- The input shaft of a robot wrist's reducer runs in this piece, which also centres the reducer on the forearm.
- Datum: inner face of the shaft's inner bearing, z = 0, z outward.
- Bearings: 10 x 26 x 8 mm at z = 0 to 8, and 10 x 22 x 6 mm at z = 10 to 16. A 13 mm collar on the shaft lies between them. Both outer rings are to be tight.
- Reducer: 50 mm recess from z = −1 to 2.5; eight M3 threads on a 60 mm circle.
- Forearm beam: 50 mm bore from z = 2.5 to its outer face at z = 10, with clearance holes for those screws.
- Turning parts: wave generator below z = 0; pulley hub, 20 mm across, from z = 16.5; belt from z = 19.
- Shaft: 1,830 rpm, 1.1 N m peak, belt on a 17 mm radius.
- Needed: 1,000 a year.

The peak belt pull is only 1.1 / 0.017 = 65 N plus pretension, so 6061-T6 is strong enough and adds little weight far out on the arm. Every working surface is round, which makes it a turned piece.

A 50 mm spigot, 10 mm long, passes through the beam and 2.5 mm into the reducer's recess. One surface thus centres beam, reducer and shaft. The pilot and the inner bearing's seat are cut in one chucking, and the outer seat follows in soft jaws.

The seats have an N7 fit. A 2 mm shoulder with a 19 mm bore parts them and clears the shaft's collar by 3 mm. One bearing goes in from each side.

The flange is 70 mm across and 3 mm thick. Eight M3 screws pass through it and the beam into the reducer. Their heads end at z = 16, 3 mm below the belt.

CAD program (build123d, mm):

```python
"""Bend cap."""

import math
from dataclasses import dataclass
from build123d import *

N7 = 0.01


def rounded(*corners):
    """A polygon of corners (u, v) or (u, v, radius)."""
    points, turns = [Vector(*c[:2]) for c in corners], []
    for k, (p, c) in enumerate(zip(points, corners)):
        back, on = (points[k - 1] - p).normalized(), (points[(k + 1) % len(points)] - p).normalized()
        half = math.radians(back.get_angle(on)) / 2
        turns.append([p + back * c[2] / math.tan(half), p + (back + on).normalized() * c[2] * (1 / math.sin(half) - 1), p + on * c[2] / math.tan(half)] if len(c) > 2 else [p])
    edges = []
    for turn, following in zip(turns, turns[1:] + turns[:1]):
        edges += [Edge.make_three_point_arc(*turn)] if len(turn) > 1 else []
        edges.append(Edge.make_line(turn[-1], following[0]))
    face = Face(Wire(edges))
    return face if face.normal_at().Z > 0 else -face


def half_section(*corners):
    """The outline (radius, z) of a round piece, to be revolved about Z."""
    return Plane.XZ * rounded(*corners)


def lift(z):
    return Pos(0, 0, z)


def polar(r, degrees):
    return r * math.cos(math.radians(degrees)), r * math.sin(math.radians(degrees))


def ring(pcd, count, first=0):
    return [polar(pcd / 2, first + k * 360 / count) for k in range(count)]


PITCH = {3: 0.5, 4: 0.7, 5: 0.8, 6: 1, 8: 1.25, 10: 1.5, 14: 2}  # ISO 261, coarse
CLEAR = {3: 3.4, 4: 4.5, 5: 5.5, 6: 6.6, 8: 9, 10: 11, 14: 15}  # ISO 273


@dataclass
class Holes:
    """Like holes that go down from a face. Tapped: d and depth are the thread's."""
    name: str
    face: Location
    spots: list
    d: float
    depth: float
    tapped: bool = False
    through: bool = True
    reamed: bool = False
    fine: float = 0  # pitch, if it isn't the coarse one
    sink: float = 0  # diameter of a counterbore that ends on the face
    over: float = 0  # height of the metal that the counterbore passes
    passage: float = 0  # the tap drill goes on to this depth

    @property
    def pitch(self):
        return self.fine or PITCH[self.d]

    @property
    def drill(self):
        return round(self.d - self.pitch + 0.01, 1) if self.tapped else self.d

    @property
    def drill_depth(self):
        return self.passage or self.depth + (3 * self.pitch if self.tapped and not self.through else 0)

    def places(self, z=0):
        return [self.face * Pos(u, v, z) for u, v in self.spots]

    def cutters(self):
        r, core = self.d / 2, self.drill / 2
        mouth = [(0, self.over + 0.5), (self.sink / 2, self.over + 0.5), (self.sink / 2, 0), (r, 0)] if self.sink else [(0, self.over + 0.5), (r, self.over + 0.5)]
        pilot = [(core, -self.depth), (core, -self.drill_depth)] if self.drill_depth > self.depth else []
        end = [(r, -self.depth - 0.5), (0, -self.depth - 0.5)] if self.through else [(r, -self.depth), *pilot, (0, -self.drill_depth - 0.6 * core)]
        hole = Solid.revolve(half_section(*mouth, *end), 360, Axis.Z)
        return [place * hole for place in self.places()]


def machine(*features):
    """Cuts the features out of the part that is being built."""
    if features:
        add([cutter for feature in features for cutter in feature.cutters()], mode=Mode.SUBTRACT, clean=False)


def turned(*corners, cuts=()):
    with BuildPart() as piece:
        revolve(half_section(*corners), Axis.Z)
        machine(*cuts)
    return piece.part


BEARINGS = {"608": (8, 22, 7), "6000": (10, 26, 8), "6900": (10, 22, 6), "6810": (50, 65, 7), "6824": (120, 150, 16), "crossed": (60, 90, 13)}  # bore, outside, width; the ball bearings are to ISO 15
BEND_PILOT = 50
BEND_FIXED_SPOTS = ring(60, 8, 22.5)
CAP_Y = 75
SHAFT_Y = 65
SHAFT_BEARINGS = {"6000": 0, "6900": 10}
SHAFT_COLLAR = (8, 10)


def bearing_bores(start):
    """The seats of a shaft's two bearings, with a shoulder between them."""
    (large, small), (z0, z1) = [(BEARINGS[size][1] - N7) / 2 for size in SHAFT_BEARINGS], SHAFT_COLLAR
    return (13.4, start), (large, start + 0.4), (large, z0), (9.5, z0), (9.5, z1), (small, z1), (small, 15.6), (11.4, 16)


CAP_OUTSIDE = ((BEND_PILOT / 2 - 0.5, 0), (BEND_PILOT / 2 - 0.02, 0.5), (BEND_PILOT / 2 - 0.02, CAP_Y - SHAFT_Y), (35, CAP_Y - SHAFT_Y), (35, 13), (17, 13), (16, 16))
CAP_HOLES = Holes("cap screws", lift(13), BEND_FIXED_SPOTS, CLEAR[3], 3)

result = turned(*CAP_OUTSIDE, *bearing_bores(0)[::-1], cuts=[CAP_HOLES])
```
